- Service panel on the front of a cart's cabinet. One person takes it off to reach the electrics.
- Datum: the lower left M5 thread in the posts; the others are 740 to the right and 433 up.
- Two hooks, joined to its back 392 up and in line with the screws, hang it in the posts. It must rise 1.7 mm before they come free.
- Neighbours: the end casing's edge at −15, the cabinet's corner at 767, the frame at −23, and a drawer front whose lower edge is 454 up.
- Takes a snap-in recessed pull for 2 mm sheet, with a body 86.6 × 33.6.
- Splashes and the odd kick.
- 40 a year.

Because it hangs before it is screwed, the panel has to move upward, and that sets its top edge. It stops 2 mm below the drawer front, just over the 1.7 mm that frees the hooks. The left edge keeps 1 mm and the lower one 0.5; the right one ends at the cabinet's corner.

It is a flat blank of 781 × 474.5 in 1.9 mm DC01, laser cut. At that thickness it weighs about 5.5 kg, which one person can lift off, and it suits the pull's barbs. DC01 also takes the welded hooks.

The pull's cut-out is 87 × 34, 0.2 mm clear all round. It sits midway between the posts and 387 up, almost level with the hooks, so a lift there raises both evenly. Four 5.5 mm holes for M5 screws keep the panel from lifting off by itself.

CAD program (build123d, mm):

```python
"""Front panel, seen from the front: x runs from the cabinet's left end, y up from the floor, and z = 0 is its back.
The brief's datum, the lower left M5 thread, is at x = 183, y = 178."""

from functools import cache
from build123d import *

CLEAR = {2.5: 2.9, 3: 3.4, 4: 4.5, 5: 5.5, 6: 6.6, 8: 9, 10: 11}
WIDTH = 950
FOOT_H = 90
SILL = 65
POST = 50
SHEET = 1.9
SEAM = 0.5  # gap between the panel's lower edge and the frame
BASE_Z = FOOT_H + SILL
CASING_W = 168  # the end casing, left of the panel
BAND_Z = 632
POST_X = (SHEET + POST / 2, 183, WIDTH - SHEET - POST / 2)
PANEL_ROWS = (178, 611)
BAY_X = (POST_X[1] + POST / 2, POST_X[2] - POST / 2)  # between the middle and right posts
PULL_CUT = (87, 34)
PULL_X, PULL_Z = sum(BAY_X) / 2, (703, 565)


def panel_blank(left, right, low, high, screws):
    """A flat panel with its screw holes, in the cabinet's own widths and heights."""
    with Locations((left, low)):
        Rectangle(right - left, high - low, align=(Align.MIN, Align.MIN))
    with Locations(*screws):
        Circle(CLEAR[5] / 2, mode=Mode.SUBTRACT)


PANEL_SCREWS_X = [(x, z) for x in POST_X[1:] for z in PANEL_ROWS]


@cache
def make_front_panel():
    with BuildPart() as panel:
        with BuildSketch():
            panel_blank(CASING_W + 1, WIDTH, BASE_Z + SEAM, BAND_Z - 2, PANEL_SCREWS_X)
            with Locations((PULL_X, PULL_Z[1])):
                Rectangle(*PULL_CUT, mode=Mode.SUBTRACT)
        extrude(amount=SHEET)
    return panel.part


result = make_front_panel()
```
